This piece carries one motor of a hexacopter; 72 a year. Datum: hub axis, top of the lower hub plate, x outward.

**Hub.** Two 2 mm plates, 15 mm apart, end at x = 97. Stay outside x = 62. Both have 4.5 mm rim notches at y = ±11, closed at x = 91.75. M3 screws come from below at (85, ±13.5), and from above and below at (70, 0) and (90, 0). The piece must draw outward with the plates in place.

**Motor.** Its seat centre is at x = 275, z = 32, leaning 5° inward. The base is 27.6 mm across, with M3 threads in two pairs: 16 mm apart at 135° and 315°, and 19 mm apart at 45° and 225°, anticlockwise from outward. A 7 mm clip and the shaft's end reach 2.2 mm below it. It has three 5 mm vents, 9.8 mm from centre, outward and to both sides; its three 2.6 mm leads leave inward, side by side.

**Below.** A speed controller, 46 x 24 x 7 mm.

**Loads.** 10 N up at the motor; 515 N pull on the lower screw at x = 70.

At 72 a year a mould doesn't pay, and a printed piece can join root, sloping beam and motor seat in one. PA12 is tough but soft, so two 4 mm carbon rods are bonded into channels 18 mm apart. At mid-arm they give nearly four times the nylon's own stiffness.

The beam is 26 mm wide, enough for the controller beneath, and widens to 32 mm at the root. Its underside slopes 1.5° away from the top, so it deepens toward the hub, where bending is greatest. Nine open bays save mass and let the powder fall out.

Pegs of 4 mm above and below enter the notches. The lower centreline screws get insert holes 6 mm deep for the 515 N; the others are 4 mm deep.

The 40 mm motor pad is 6 mm thick. A 1 mm rim centres the motor, with 0.25 mm play all round. Holes of 4.5 mm take brass sleeves, so the screws don't squeeze the nylon. Relief, vents and lead slot match the motor.

CAD program (CadQuery, mm):

```python
"""Arm."""

from math import cos, radians, sin
import cadquery as cq

MOTOR_R, MOTOR_Z, RISE = 275, 262, 5  # the motor seat; the arm rises by RISE and the motor leans in with it
LOWER_Z, PLATE_T, HUB_GAP = 228, 2, 15
ROOT_Z = LOWER_Z + PLATE_T
M3_CLEAR = 3.4
INSERT_D = 4
INSERT_L = 4
HUB_R = 97
ROOT_SCREWS = (70, 90)
PEG_R = 80
PEG_D = 4
PEG_H = 1.8
KEY_AT = (94, 11)
ARM_SCREW, ARM_BOSS = (85, 13.5), (8, 6)  # two screws hold each arm to the lower plate
ROOT_R, ROOT_HALF, HAUNCH_X = 62, 16, -157
ARM_HALF, TAPER_FROM, TAPER_TO = 13, -178, -112
PAD_D, PAD_T, PAD_BLEND, ARM_EDGE = 40, 6, 12, 1.2
KEEL_X, KEEL_SLOPE = -20, 1.5  # from here the arm deepens toward the hub
RIM_W, RIM_H, RIM_PLAY = 1.6, 1, 0.5
TRUSS_X, TRUSS_PITCH, TRUSS_BAYS, TRUSS_HALF, TRUSS_LONG, TRUSS_SHORT = -163, 16.5, 9, 5.6, 20, 7
ROD_D = 4
ROD_Y = 9
ROD_UP = 2.4
ROD_END = -22
ROD_PLAY = 0.2
RELIEF_D, CLIP_ROOM, SINK_D, SINK_DEPTH = 8, (9.5, 2.5), 6.2, 2
LIMITER_D = 4.5  # brass sleeves take the motor screws' clamp off the nylon
LEAD_SLOT_X, LEAD_SLOT = -13.7, (7.6, 8.8)
ROOT_POCKET = (10, 10)
LEG_INSERT_L = 6
BASE_D = 27.6
MOTOR_HOLES = ((8, 135), (9.5, 225), (8, 315), (9.5, 45))  # M3 in pairs 16 and 19 apart
VENT_D = 5
VENT_R = 9.8
VENT_ANGLES = (0, 90, 270)
LEAD_IN = 0.3


def polar(r, angle):
    return r * cos(radians(angle)), r * sin(radians(angle))


ARM_SCREWS = [(ARM_SCREW[0], -ARM_SCREW[1]), ARM_SCREW]
SEAT = cq.Location((MOTOR_R, 0, MOTOR_Z - ROOT_Z), (0, -RISE, 0))  # the arm's top face, at the motor axis
KEEL = SEAT * cq.Location((KEEL_X, 0, -PAD_T), (0, -KEEL_SLOPE, 0)) * cq.Location((-KEEL_X, 0, 0))  # its underside


def on(frame, x=0.0, y=0.0, z=0.0):
    """A workplane on the frame, moved within it."""
    return cq.Workplane(cq.Plane(frame * cq.Location((x, y, z))))


def side(frame, x, z=0):
    point = (frame * cq.Location((x, 0, z))).toTuple()[0]
    return point[0], point[2]


# Beam and motor pad
beam = (
    cq.Workplane("XY")
    .polyline([
        (TAPER_FROM - PAD_D, -ROOT_HALF), (TAPER_FROM, -ROOT_HALF), (TAPER_TO, -ARM_HALF), (0, -ARM_HALF),
        (0, ARM_HALF), (TAPER_TO, ARM_HALF), (TAPER_FROM, ROOT_HALF), (TAPER_FROM - PAD_D, ROOT_HALF),
    ])
    .close()
    .extrude(-PAD_D)
    .union(cq.Workplane("XY").circle(PAD_D / 2).extrude(-PAD_D))
    .edges("|Z")
    .filter(lambda e: -PAD_D / 2 < e.Center().x < -1)
    .fillet(PAD_BLEND)
    .faces(">Z")
    .edges()
    .fillet(ARM_EDGE)
)
profile = (
    cq.Workplane("XZ")
    .polyline([
        (HUB_R, 0), side(KEEL, HAUNCH_X), side(KEEL, KEEL_X), side(SEAT, PAD_D, -PAD_T),
        side(SEAT, PAD_D, PAD_T), (HUB_R, HUB_GAP + PAD_T),
    ])
    .close()
    .extrude(PAD_D, both=True)
)
arm = cq.Workplane(obj=beam.val().moved(SEAT)).intersect(profile)

# Root between the plates, with its pegs and insert holes
root = cq.Workplane("XY", origin=((ROOT_R + HUB_R) / 2, 0, 0)).box(
    HUB_R - ROOT_R, 2 * ROOT_HALF, HUB_GAP, centered=(True, True, False)
)
pegs = (
    cq.Workplane("XY", origin=(0, 0, -PEG_H))
    .pushPoints([(KEY_AT[0], s * KEY_AT[1]) for s in (-1, 1)])
    .circle(PEG_D / 2)
    .extrude(HUB_GAP + 2 * PEG_H)
    .faces("<Z or >Z")
    .edges()
    .chamfer(LEAD_IN)
)
bosses = cq.Workplane("XY").pushPoints(ARM_SCREWS).circle(ARM_BOSS[0] / 2).extrude(ARM_BOSS[1])
root_screws = [(r, 0) for r in ROOT_SCREWS]
arm = (
    arm.union(root)
    .union(pegs)
    .union(bosses)
    .cut(cq.Workplane("XY").pushPoints(root_screws).circle(M3_CLEAR / 2).extrude(HUB_GAP))
    .cut(cq.Workplane("XY", origin=(0, 0, HUB_GAP)).pushPoints(root_screws).circle(INSERT_D / 2).extrude(-INSERT_L))
    .cut(cq.Workplane("XY").pushPoints(root_screws).circle(INSERT_D / 2).extrude(LEG_INSERT_L))
    .cut(cq.Workplane("XY").pushPoints(ARM_SCREWS).circle(INSERT_D / 2).extrude(INSERT_L))
    .cut(cq.Workplane("XY").pushPoints(ARM_SCREWS).circle(M3_CLEAR / 2).extrude(INSERT_L + 1))
    .cut(cq.Workplane("XY", origin=(PEG_R, 0, 0)).rect(*ROOT_POCKET).extrude(HUB_GAP).edges("|Z").fillet(2))
)

# Rim that centres the motor
rim_r = (BASE_D + RIM_PLAY) / 2
arm = arm.union(on(SEAT).circle(rim_r + RIM_W).circle(rim_r).extrude(RIM_H))

# Truss bays, motor holes, air ways under the motor's vents, the relief for the clip and the way for the phase leads
bay = (
    cq.Sketch()
    .polygon([
        (-TRUSS_LONG / 2, -TRUSS_HALF), (TRUSS_LONG / 2, -TRUSS_HALF),
        (TRUSS_SHORT / 2, TRUSS_HALF), (-TRUSS_SHORT / 2, TRUSS_HALF),
        (-TRUSS_LONG / 2, -TRUSS_HALF),
    ])
    .vertices()
    .fillet(1.2)
)
bays = [
    bay.moved(cq.Location((TRUSS_X + k * TRUSS_PITCH, 0, 0), (0, 0, 180 * (k % 2))))
    for k in range(TRUSS_BAYS)
]
lead_slot = cq.Sketch().rect(*LEAD_SLOT).vertices().fillet(1).moved(cq.Location((LEAD_SLOT_X, 0, 0)))
motor_holes = [polar(*h) for h in MOTOR_HOLES]
vents = [polar(VENT_R, a) for a in VENT_ANGLES]
arm = (
    arm.cut(on(SEAT, z=RIM_H).placeSketch(*bays, lead_slot).extrude(-PAD_D / 2))
    .cut(on(SEAT, z=RIM_H).circle(RELIEF_D / 2).extrude(-PAD_D / 2))
    .cut(on(SEAT, z=RIM_H).pushPoints(motor_holes).circle(LIMITER_D / 2).extrude(-PAD_D / 2))
    .cut(on(SEAT, z=RIM_H).pushPoints(vents).circle(VENT_D / 2).extrude(-PAD_D / 2))
    .cut(on(SEAT).circle(CLIP_ROOM[0] / 2).extrude(CLIP_ROOM[1], both=True))
    .cut(on(SEAT, z=-PAD_T - SINK_DEPTH).pushPoints(motor_holes).circle(SINK_D / 2).extrude(2 * SINK_DEPTH))
)

# Channels for the two carbon rods: open below along the beam, closed in the root
rods = (
    on(KEEL * cq.Location((ROD_END, 0, ROD_UP), (0, -90, 0)))
    .pushPoints([(0, -ROD_Y), (0, ROD_Y)])
    .circle((ROD_D + ROD_PLAY) / 2)
    .extrude(MOTOR_R)
)
openings = (
    on(KEEL, x=(ROD_END + HAUNCH_X) / 2 + 1, z=ROD_UP)
    .pushPoints([(0, -ROD_Y), (0, ROD_Y)])
    .rect(ROD_END - HAUNCH_X - 2, ROD_D - 1)
    .extrude(-ROD_D)
)
result = arm.cut(rods).cut(openings)
```
